This is the middle section of a servo motor's body. It holds the wound stator and carries its heat outward. Datum: the front end face and the axis.

- Stator stack: 114.2 mm outside, 50 mm long, from 31 to 81 mm. It must stay tight at 120 °C and hold 18 N m.
- The winding heads reach 103 mm in diameter.
- Front neighbour: spigot 111.9 mm, 6 mm long, with an O-ring. Rear neighbour: spigot 113.9 mm, 6 mm long, with an O-ring. Their faces are 112.5 mm apart.
- Four M5 tie rods run the full length on a 128 mm circle, at 45 degrees to the sides, and clamp with 2.5 kN each.
- A 3 mm dowel enters each end by up to 5 mm, 62 mm from the axis at 20 degrees.
- The end faces carry the protective earth.
- Room: 140 mm square, and 72 mm from the axis at the corners.
- Oil mist outside; 400 a year.

The tie rods decide the process. Drilling four holes 112.5 mm deep in each housing is slow, while an extruded profile brings them along. The 7 mm channels leave 1 mm round each rod for the profile's tolerance and twist. Two arc-shaped channels flank each one.

The section is 125 mm across flats, with corners at 70.5 mm from the axis. The rear bore is 114 mm, so the housing is 0.2 mm tight on the stack. Heated to 180 °C it grows about 0.43 mm and slips over. At 120 °C, 0.07 mm of grip remains. The wall is 5.5 mm at the flats and 3.5 mm between bore and channels. Even on a rigid stack the mean hoop stress would be 0.2 / 114 × 69,000 = 121 MPa, below the 170 MPa yield of 6063-T6. The peaks at the thin places are still to be tested.

The front bore is 112 mm for the first 31 mm. The step sets the stack's position. Paint stops at the end faces, so they conduct.

The model, in CadQuery:

```python
"""Stator housing."""

import math
import cadquery as cq

BODY_FLATS, BODY_D = 125, 141  # the corners are arcs about the axis, which clear the mounting bolts
FLANGE_T = 11
HOUSING_L = 112.5
SEAM, LEAD_IN = 0.4, 0.6  # chamfers at the seams, and on bores and spigots
SEAT_D, FRONT_SEAT_D = 114, 112  # bores that take the spigots and the stator
CORNER_PCD = 128
TIE_CHANNEL = 7  # as extruded, with room for the profile's tolerance and twist
DOWEL_R = 62
DOWEL_ANGLE = 20
DOWEL_IN = 6
DOWEL_HOLE = 3.2
VOID_R, VOID_W, VOID_FROM, VOID_TO = 63.5, 6, 9, 15  # channels in the extrusion, either side of a tie rod
STACK_Z = 42


def polar(r, angle):
    return r * math.cos(math.radians(angle)), r * math.sin(math.radians(angle))


def circle_of(pcd, count, start=0):
    return [polar(pcd / 2, start + k * 360 / count) for k in range(count)]


TIES = circle_of(CORNER_PCD, 4, 45)
DOWEL = polar(DOWEL_R, DOWEL_ANGLE)


def void(start, end):
    """A channel along an arc about the axis, with round ends centred at the two angles."""
    inner, outer = VOID_R - VOID_W / 2, VOID_R + VOID_W / 2
    middle = (start + end) / 2
    return (
        cq.Workplane("XY")
        .moveTo(*polar(outer, start))
        .threePointArc(polar(outer, middle), polar(outer, end))
        .tangentArcPoint(polar(inner, end), relative=False)
        .threePointArc(polar(inner, middle), polar(inner, start))
        .tangentArcPoint(polar(outer, start), relative=False)
        .close()
        .extrude(HOUSING_L)
    )


housing = (
    cq.Workplane("XY")
    .rect(BODY_FLATS, BODY_FLATS)
    .extrude(HOUSING_L)
    .intersect(cq.Workplane("XY").circle(BODY_D / 2).extrude(HOUSING_L))
    .faces("|Z")
    .edges()
    .chamfer(SEAM)
)

# The channels of the extrusion
housing = housing.cut(cq.Workplane("XY").pushPoints(TIES).circle(TIE_CHANNEL / 2).extrude(HOUSING_L))
for corner in range(45, 360, 90):
    housing = housing.cut(void(corner + VOID_FROM, corner + VOID_TO))
    housing = housing.cut(void(corner - VOID_TO, corner - VOID_FROM))

# The stepped bore, with its mouths' chamfers
bore = (
    cq.Workplane("XZ")
    .polyline([
        (0, 0),
        (FRONT_SEAT_D / 2 + LEAD_IN, 0),
        (FRONT_SEAT_D / 2, LEAD_IN),
        (FRONT_SEAT_D / 2, STACK_Z - FLANGE_T),
        (SEAT_D / 2, STACK_Z - FLANGE_T),
        (SEAT_D / 2, HOUSING_L - LEAD_IN),
        (SEAT_D / 2 + LEAD_IN, HOUSING_L),
        (0, HOUSING_L),
    ])
    .close()
    .revolve(360, (0, 0), (0, 1))
)
housing = housing.cut(bore)

# A dowel hole in each end
for z in (0, HOUSING_L - DOWEL_IN):
    housing = housing.cut(
        cq.Workplane("XY", origin=(0, 0, z)).moveTo(*DOWEL).circle(DOWEL_HOLE / 2).extrude(DOWEL_IN)
    )

result = housing
```
